Please design the top cover for a benchtop plasma cleaner's cabinet. Mains gear lies beneath, so it must need a tool to remove and must be earthed, through an M4 stud at x -140, y 235. x counts from the middle, y rearward from the front panel's face, z from the bench.

The front and rear panels are 352 mm wide, with outer faces at y 0 and 364.6. Their top flanges lie at z 406.5 and take M3 screws at x ±102, y 7 and 357.6. M4 screws enter at z 398: one from the front at x 0, and two from each side at y 13 and 351.6. The side panels end at z 391.5.

A power unit 292 mm wide stands behind the cabinet from y 368.6. No screw head may stand above the top. The cover carries only itself, indoors. Our press brake can't form deep hoods. We build 150 a year.

The side panels reach up to z 391.5, so the cover needs only shallow lips, which the brake can form. It is 1.5 mm DC01, 356 x 368 mm, laser cut, brushed, bent on four sides and powder coated. The 16 mm lips end 0.5 mm above the side panels.

Inside, the lips clear the end panels by 0.5 mm at each side and by 0.2 mm at front and rear. The front and rear can be tighter because those panels give a little.

Five M4 screws go through the front and side lips. The rear lip has none: the power unit stands 2.3 mm behind it and, over most of the width, leaves no room for a driver. Four flush M3 screws hold the top down instead. Their 5 mm countersinks are (5 - 3.4)/2 = 0.8 mm deep, which leaves 0.7 mm of sheet. They sit close to the bends, so they are drilled after bending.

A 4 mm hole takes the earth stud, which is pressed in flush before the coating, so that it grips bare steel; its thread is masked.

The model, in build123d:

```python
"""Lid, drawn about the middle of its top face, which lies at x 0, y 182.3, z 408 in the cabinet."""

from build123d import *

UP = (0, 0, 1)
DOWN = (0, 0, -1)
BACK = (0, 1, 0)
RIGHT = (1, 0, 0)
CUT = Mode.SUBTRACT
BOTH = (-1, 1)
CLEAR = {3: 3.4, 4: 4.5, 5: 5.5, 6: 6.6}
UNDERCUT_HEAD = 5  # M3 flat head for thin sheet
WIDTH, DEPTH, TOP = 356, 368, 408
SHEET = 1.5  # also the inside radius of its bends
BEND, CORNER_GAP = 2 * SHEET, 0.5
LID_LIP, LID_SCREW_Z = 16, 398
LID_GAP = 0.2
TOP_SCREW_X, TOP_SCREW_Y = 102, 7  # flush screws, from the lid into the top flanges of both end panels
REAR = DEPTH - 2 * (SHEET + LID_GAP)  # the rear panel's face
MIDDLE = REAR / 2
SIDE_SCREW_Y = 13
LID_EARTH = (-140, 235)


def facing(point, way=UP, across=None):
    return Plane(origin=point, z_dir=way, x_dir=across or (BACK if way[0] else RIGHT))


def at(point, way=UP, across=None):
    """The place of a piece whose own z axis points along way."""
    return Location(facing(point, way, across))


def span(size, middle=0):
    return middle - size / 2, middle + size / 2


def corners(a, b=None):
    return [(i * a / 2, k * (b or a) / 2) for i in BOTH for k in BOTH]


def block(xs, ys, zs, mode=Mode.ADD):
    with Locations((min(xs), min(ys), min(zs))):
        Box(*(abs(b - a) for a, b in (xs, ys, zs)), align=Align.MIN, mode=mode)


def rods(d, starts, way, length, mode=Mode.ADD):
    with Locations(*[at(p, way) for p in starts]):
        Cylinder(d / 2, length, align=(Align.CENTER, Align.CENTER, Align.MIN), mode=mode)


def drill(d, starts, way, depth):
    rods(d, starts, way, depth, CUT)


def countersink(d, mouth, starts, way, depth):
    with Locations(*[at(p, way) for p in starts]):
        Cone(mouth / 2, 0, mouth / 2, align=(Align.CENTER, Align.CENTER, Align.MIN), mode=CUT)
    drill(CLEAR[d], starts, way, depth)


def fold(corner, out, up, length, height, t=SHEET, ears=0):
    """A square bend and its leg. corner: the middle of the sharp outer edge; out: from the web to that edge; ears: how far the leg is longer at each end."""
    plane = Plane(origin=corner, x_dir=out, z_dir=Vector(out).cross(Vector(up)))
    with BuildSketch(plane) as bend:
        with Locations((-2 * t, 2 * t)):
            Circle(2 * t)
            Circle(t, mode=CUT)
        Rectangle(2 * t, 2 * t, align=(Align.MAX, Align.MIN), mode=Mode.INTERSECT)
    extrude(bend.sketch, length / 2, both=True)
    with BuildSketch(plane) as leg:
        with Locations((0, 2 * t)):
            Rectangle(t, height - 2 * t, align=(Align.MAX, Align.MIN))
    extrude(leg.sketch, length / 2 + ears, both=True)


TOP_SCREWS = corners(2 * TOP_SCREW_X, REAR - 2 * TOP_SCREW_Y)

with BuildPart() as lid:
    block(span(WIDTH - 2 * BEND), span(DEPTH - 2 * BEND), (-SHEET, 0))
    for s in BOTH:
        fold((s * WIDTH / 2, 0, 0), (s, 0, 0), DOWN, DEPTH - 2 * BEND, LID_LIP, ears=BEND)
        fold((0, s * DEPTH / 2, 0), (0, s, 0), DOWN, WIDTH - 2 * BEND, LID_LIP, ears=SHEET - CORNER_GAP)
        drill(CLEAR[4], [(s * WIDTH / 2, k * (MIDDLE - SIDE_SCREW_Y), LID_SCREW_Z - TOP) for k in BOTH], (-s, 0, 0), SHEET)
    drill(CLEAR[4], [(0, -DEPTH / 2, LID_SCREW_Z - TOP)], BACK, SHEET)
    countersink(3, UNDERCUT_HEAD, [(x, y, 0) for x, y in TOP_SCREWS], DOWN, SHEET)
    drill(4, [(LID_EARTH[0], LID_EARTH[1] - MIDDLE, 0)], DOWN, SHEET)

result = lid.part
```
